A toy's power switch sits too deep in its back for a finger. Design the piece that the finger moves. It must not stick out of the ball, since the toy rolls on it, and a child must not be able to pull it out.

Datum: ball centre, y back, z up, mm. The skin there has a radius of 45.5 about x. The switch is centred on x 0, z −30.5, with its face at y 24.5. Its knob is 3.9 square and 5.0 high, and slides 2.2 along x with about 3 N. The shell's wall lies between y 26.2 and 27.7, with an opening 9.8 × 6.8; behind the wall there is room for 14.4 × 7.0, travel included. In front is a recess 15 × 9.4. The switch is put in from inside the ball. 100,000 a year.

Since the switch goes in from inside, the cap can be wider behind the wall than in front of it. A flange 11.6 mm long and 1.3 mm thick sits there. It is longer than the 9.8 mm opening, so the cap stays in even if its grip on the knob works loose. At either end of the travel, though, one end of the flange lies 0.2 mm inside the opening. Only the other end holds then, 2.0 mm behind the wall, and the knob standing in the socket keeps the cap from tilting out. Should the knob break off, the flange alone is no sure hold.

The pad that passes the opening is 7.0 × 6.4 mm, which leaves room for the 2.2 mm of travel. Its top follows the ball 0.75 mm under the skin. Three ribs, 0.5 mm high and 2.4 mm apart, lie across the travel for the finger to push on, and they still end 0.25 mm under the skin.

A blind square socket, 3.92 mm at its mouth with slight draft, takes in nearly the whole height of the knob and grips it toward its tip. A push high on the pad therefore doesn't tip it off.

The socket's end slopes with the skin, so it comes nearest to the knob's tip at its lower edge. The wall over the socket is therefore only 0.75 mm thick, which clears the tip by 0.15 mm. With 1.1 mm the end would meet the tip 0.3 mm too early, and as the flange has only 0.2 mm free under the shell's wall, it would jam there.

It is injection moulded in ABS in one piece, and everything releases along y.

CAD program (FreeCAD, mm):

```python
"""Switch cap. A ribbed thumb pad on the switch's knob, just under the skin."""

import math
import FreeCAD as App
import Part
from FreeCAD import Vector

DRAFT = 0.7
WALL = 1.5
BALL_R = 45.5
BALL_HALF_WIDTH = 48.0
SWITCH_Z = -30.5
SWITCH_Y = 24.5
SWITCH_KNOB = (3.9, 5.0)
SWITCH_FLOOR = 27.7
THUMB_SIZE, THUMB_FLANGE, THUMB_SINK, THUMB_RIBS = (7.0, 6.4), 11.6, 0.75, (1.0, 2.4, 0.5)  # the ribs' width, pitch and height


def oblong(width, height, y, radius=0.0, at=(0, 0)):
    """The outline in the plane at that y, with x to the right and z up."""
    corners = []
    for i, (sx, sz) in enumerate([(1, 1), (-1, 1), (-1, -1), (1, -1)]):
        centre = Vector(at[0] + sx * (width / 2 - radius), y, at[1] + sz * (height / 2 - radius))
        angles = [math.radians(90 * i + turn) for turn in (0, 45, 90)]
        corners.append([centre + Vector(radius * math.cos(a), 0, radius * math.sin(a)) for a in angles])
    if not radius:
        points = [corner[0] for corner in corners]
        return Part.makePolygon(points + points[:1])
    edges = []
    for i, corner in enumerate(corners):
        edges.append(Part.Arc(*corner).toShape())
        edges.append(Part.LineSegment(corner[2], corners[(i + 1) % 4][0]).toShape())
    return Part.Wire(edges)


def prism(width, height, y, depth, angle, radius=0.0, at=(0, 0)):
    """The oblong drawn backward from the plane at y; it narrows as it goes."""
    inset = depth * math.tan(math.radians(angle))
    start = oblong(width, height, y, radius, at)
    end = oblong(width - 2 * inset, height - 2 * inset, y + depth, radius - inset if radius else 0.0, at)
    return Part.makeLoft([start, end], True, True)


def spheroid(height):
    """The ball's surface raised by height."""
    a, b = BALL_HALF_WIDTH + height, BALL_R + height
    arc = Part.ArcOfEllipse(Part.Ellipse(Vector(0, 0, 0), a, b), math.pi, 2 * math.pi)
    axis = Part.LineSegment(Vector(a, 0, 0), Vector(-a, 0, 0))
    half = Part.Face(Part.Wire([arc.toShape(), axis.toShape()]))
    return half.revolve(Vector(0, 0, 0), Vector(1, 0, 0), 360)


at, back, (rib, pitch, height) = (0, SWITCH_Z), SWITCH_Y + 0.2, THUMB_RIBS
pad = prism(*THUMB_SIZE, back, 15, DRAFT, 0.8, at).common(spheroid(-THUMB_SINK))
rib_top = spheroid(height - THUMB_SINK)
ribs = [prism(rib, THUMB_SIZE[1] - 1, back, 15, 0.5, at=(n * pitch, SWITCH_Z)).common(rib_top) for n in (-1, 0, 1)]
flange = prism(THUMB_FLANGE, THUMB_SIZE[1], back, SWITCH_FLOOR - (SWITCH_Y + WALL + 0.4), DRAFT, 0.8, at)
socket = prism(SWITCH_KNOB[0] + 0.02, SWITCH_KNOB[0] + 0.02, back, 15, 0.5, at=at)
socket = socket.common(spheroid(-THUMB_SINK - 0.75))  # a thin wall over the socket, to clear the knob's tip
cap = pad.multiFuse(ribs + [flange]).removeSplitter().cut(socket).removeSplitter()

result = cap
Part.show(result)
```
